A small drone's belly needs a lid that opens without tools and also carries the camera, about 14 g. Measure from the hinge axis: y to the rear, z up, x from the middle.
- Opening: x ±14.7, y -3.8 to 53. The belly's surface is at z = -3.4.
- Hinge cradles: 3.2 mm wide, x 15.6 to 17.3 on each side.
- Stops for 90 degrees of opening: about y = 8, z = 9, x 12.7 to 14.5.
- Front wall of the opening: a slot on each side, x 12.7 to 14.6, open from z = -0.9 upward. The body is free beyond and above the slots, up to z = 13.
- Rear sill to hold on to: 12 mm wide, front face at y = 51.8, top at z = -1.9.
- Cell above: 25 mm wide, y 3 to 46, underside at z = -1.1. It is held by the body.
- Camera bracket below: 29 mm wide, y 6 to 24.9, with two inward lips 1.3 mm thick and 21 mm apart. It slides on from the rear and must come off again by hand.
- Hard landings push on the camera. 100,000 a year.

The lid is ABS, 0.95 mm thick: stiff enough to carry the camera, and springy enough for its catches to be moulded in. That makes hinge, latch and camera mount one piece.

Two 3 mm pins on 1.5 mm cheeks spring into the cradles and reach 1.5 mm into them. With the cell in place each cheek can move in only about 0.5 mm, so the pins cannot escape. Tails on the cheeks swing up and land on the stops at 90 degrees.

At the rear a folded spring, 10 mm wide and 1.2 mm thick, hooks 0.9 mm over the sill. The fold gives it length within the low space. I expect it to open at about 5 N, to be tested. Four hooks under the lid leave 1.5 mm for the bracket's lips, and a 0.8 mm ridge on a ribbed tongue clicks behind the bracket. The tongue can lift into the gap under the cell.

CAD program (CadQuery, mm):

```python
"""Battery door. A lid under the cell. It turns on two pins on spring cheeks, which the cell keeps from springing in again,
shuts with a folded latch, and carries the camera bracket on four hooks.
The origin is the middle of the drone's body, at the seam between its shells: the hinge axis lies at y = -20, z = -26.3."""

import math
import cadquery as cq

DRAFT = 0.6
SHUT_OFF = 3  # the lean of an edge beside which the halves of a mould shut on each other
BELLY = -29.7
BAY_X = 14.7
BAY_REAR = 33
DOOR_T = 0.95
CHEEK_T = 1.5
DOOR_GAP = 0.2
DOOR_PAD = 1.35
BATTERY_Z = BELLY + DOOR_T + DOOR_PAD
TAIL_ANGLE = 55
TAIL_L = 12
STOP_TOP = -17
HINGE_Y, HINGE_Z, HINGE_PIN_D, PIN_WAY, HINGE_BITE = -20, -26.3, 3, 0.9, 1.5
TAIL_FLAT = HINGE_Y - 9.8  # on the tails' tips, which swing free inside the body: one takes the gate
LATCH_W, LATCH_T, LATCH_Y, LATCH_TOP, LATCH_BITE, SILL, SILL_H = 10, 1.2, 26.8, -19, 0.9, 1.2, 1.5
LATCH_KNEE = BELLY + SILL_H + 0.35  # above its barb the latch narrows toward the fold
TONGUE_W, TONGUE_L, TONGUE_RIB = 10, 6.5, 1.15  # the ribbed catch for the camera's bracket; 4 N lifts it
HOOKS, HOOK_X, HOOK_GAP, HOOK_T = [(-12.6, -8), (-0.7, 3.9)], (9.1, 10.3, 12.4), 1.5, 1.1
CAMERA_AT = (4, -1.5, 35)
BRACKET_FRONT = 12.5
BRACKET_REAR = -6.4


def slope(degrees):
    return math.tan(math.radians(degrees))


def about(middle, width):
    return middle - width / 2, middle + width / 2


def narrowed(width, rise):
    """What is left of a width, rise further on, between two edges that lean by the shut-off angle."""
    return width - 2 * rise * slope(SHUT_OFF)


def block(x, y, z):
    size = x[1] - x[0], y[1] - y[0], z[1] - z[0]
    return cq.Workplane("XY").box(*size, centered=False).translate((x[0], y[0], z[0]))


def polar(radius, degrees):
    return radius * math.cos(math.radians(degrees)), radius * math.sin(math.radians(degrees))


def cheek_blank():
    """A side of the door: deep at the hinge, with a tail that swings up and lands on a stop in the bay."""
    length = LATCH_Y - HINGE_Y + 1
    c, s = polar(1, TAIL_ANGLE)
    tail = [(x * c - y * s, x * s + y * c) for x, y in ((1.5, 8.5), (1.5, TAIL_L), (-0.7, TAIL_L), (-2.5, 7.4))]
    return (
        cq.Workplane("YZ", origin=(arm, HINGE_Y, HINGE_Z))
        .polyline([(0, -swing), (length, -swing), (length, -1.4), (4, 5.2), *tail, polar(swing, 195)])
        .threePointArc(polar(swing, 232.5), (0, -swing))
        .close()
        .extrude(CHEEK_T)
    )


half, top, rear = BAY_X - DOOR_GAP, BELLY + DOOR_T, BAY_REAR - DOOR_GAP
arm, swing, barb = half - CHEEK_T, HINGE_Z - BELLY, BAY_REAR - SILL + LATCH_BITE
catch, leg = BELLY + SILL_H + 0.15, BAY_REAR - SILL - DOOR_GAP
ridge = CAMERA_AT[1] - BRACKET_REAR + 0.2
through = (BELLY - 1, top + 1)

door = block((-half, half), (HINGE_Y, rear), (BELLY, top)).edges("|Z and >Y").fillet(0.8)
nose = (
    cq.Workplane("YZ", origin=(0, HINGE_Y, HINGE_Z))
    .circle(swing)
    .circle(swing - DOOR_T)
    .extrude(HOOK_X[1], both=True)
    .intersect(block((-half, half), (HINGE_Y - swing, HINGE_Y), (BELLY, HINGE_Z - 0.8)))
)
door = door.union(nose)

# slots beside the hooks
for span in ((HINGE_Y, HOOKS[0][1] + 0.2), (HOOKS[1][0] - 0.2, HOOKS[1][1] + 0.2)):
    slot = block((HOOK_X[1], arm), span, through)
    door = door.cut(slot).cut(slot.mirror("YZ"))

# cheeks and pins
plan = [(half, -40), (half, 40), (half - DOOR_T - 0.1, 40), (half - DOOR_T - 0.1, HOOKS[1][1] + 4), (arm, HOOKS[1][0]), (arm, -40)]
lean = (STOP_TOP - BELLY) * slope(0.5)
sections = [
    cq.Wire.makePolygon([cq.Vector(x - inset if x == half else x + inset, y, z) for x, y in plan], close=True)
    for z, inset in ((BELLY, 0), (STOP_TOP, lean))
]
cheek = cheek_blank().intersect(cq.Workplane(obj=cq.Solid.makeLoft(sections)))
pin_root = half - CHEEK_T / 2
pin = (
    cq.Workplane("YZ", origin=(pin_root, HINGE_Y, HINGE_Z))
    .circle(HINGE_PIN_D / 2)
    .extrude(BAY_X + PIN_WAY + HINGE_BITE - pin_root)
    .faces(">X")
    .edges()
    .chamfer(0.3)
)
cheek = cheek.union(pin)
door = door.union(cheek).union(cheek.mirror("YZ"))

# hooks, and the ribs under the cell
stem, neck, tip = HOOK_X
hooks = block((stem, neck), (HOOKS[0][0], HOOKS[1][1]), (BELLY - HOOK_GAP - HOOK_T, BELLY))
for span in HOOKS:
    hooks = hooks.union(block((neck, tip), span, (BELLY - HOOK_GAP - HOOK_T, BELLY - HOOK_GAP)))
rib = block(about(TONGUE_W / 2 + 2, DOOR_T), (HOOKS[0][0], rear - 1.5), (top, BATTERY_Z))
for feature in (hooks, rib):
    door = door.union(feature).union(feature.mirror("YZ"))

door = door.cut(block((-BAY_X, BAY_X), (TAIL_FLAT - 2, TAIL_FLAT), (BELLY, STOP_TOP)))

# latch
door = door.cut(block(about(0, LATCH_W + 2.4), (LATCH_Y + LATCH_T, rear + 1), through))
fold, inner, outer = LATCH_TOP - LATCH_T, LATCH_Y + LATCH_T, leg - LATCH_T
latch = [
    (LATCH_Y - 0.1, BELLY), (LATCH_Y + 0.05, LATCH_TOP - 1), (LATCH_Y + 0.8, LATCH_TOP), (leg - 1.2, LATCH_TOP), (leg - 0.35, LATCH_TOP - 1),
    (leg, catch + 2.6), (barb, catch + 0.4), (barb, catch), (leg, catch), (leg - 0.05, BELLY - 2), (outer, BELLY - 2),
    (outer - 0.3, fold - 0.4), (outer - 0.7, fold), (inner + 0.5, fold), (inner + 0.1, fold - 0.4), (inner, BELLY),
]
flanks = [(LATCH_W / 2, BELLY - 3), (LATCH_W / 2, LATCH_KNEE), (narrowed(LATCH_W, -LATCH_KNEE) / 2, 0)]
front = cq.Workplane("XZ").polyline(flanks + [(-x, z) for x, z in flanks[::-1]]).close().extrude(-BAY_REAR)
door = door.union(cq.Workplane("YZ").polyline(latch).close().extrude(LATCH_W, both=True).intersect(front))
door = door.union(block(about(0, TONGUE_W + 4), (LATCH_Y, inner), (top, BATTERY_Z)))

# tongue
root = ridge - TONGUE_L
slit = block(about(0, TONGUE_W + 2), (root, ridge + 4.5), through).cut(
    block(about(0, TONGUE_W), (root - 1, ridge + 3.5), through)
)
door = door.cut(slit)
for side in (1, -1):
    door = door.union(
        cq.Workplane("YZ", origin=(side * TONGUE_W / 4, 0, 0))
        .polyline([(root - 9, top), (root - 2, top + TONGUE_RIB), (root + 1.5, top + TONGUE_RIB), (ridge, top)])
        .close()
        .extrude(DOOR_T / 2, both=True)
    )
door = door.union(block(about(0, TONGUE_W + 4), (root - 0.2 - DOOR_T, root - 0.2), (top, top + TONGUE_RIB)))
ramp = (
    cq.Workplane("YZ")
    .polyline([(ridge, BELLY), (ridge, BELLY - 0.8), (ridge + 0.6, BELLY - 0.8), (ridge + 3.2, BELLY)])
    .close()
    .extrude((TONGUE_W - 2) / 2, both=True)
)
door = door.union(ramp)

nose_y = CAMERA_AT[1] - BRACKET_FRONT
door = door.union(cq.Workplane("XY", origin=(0, nose_y + 0.5, BELLY)).rect(9.6, 1).extrude(-4.2, taper=DRAFT))
door = door.cut(block(about(0, 2.4), (nose_y - 1, nose_y + 2), (BELLY - 5, BELLY - 2.6)))

result = door
```
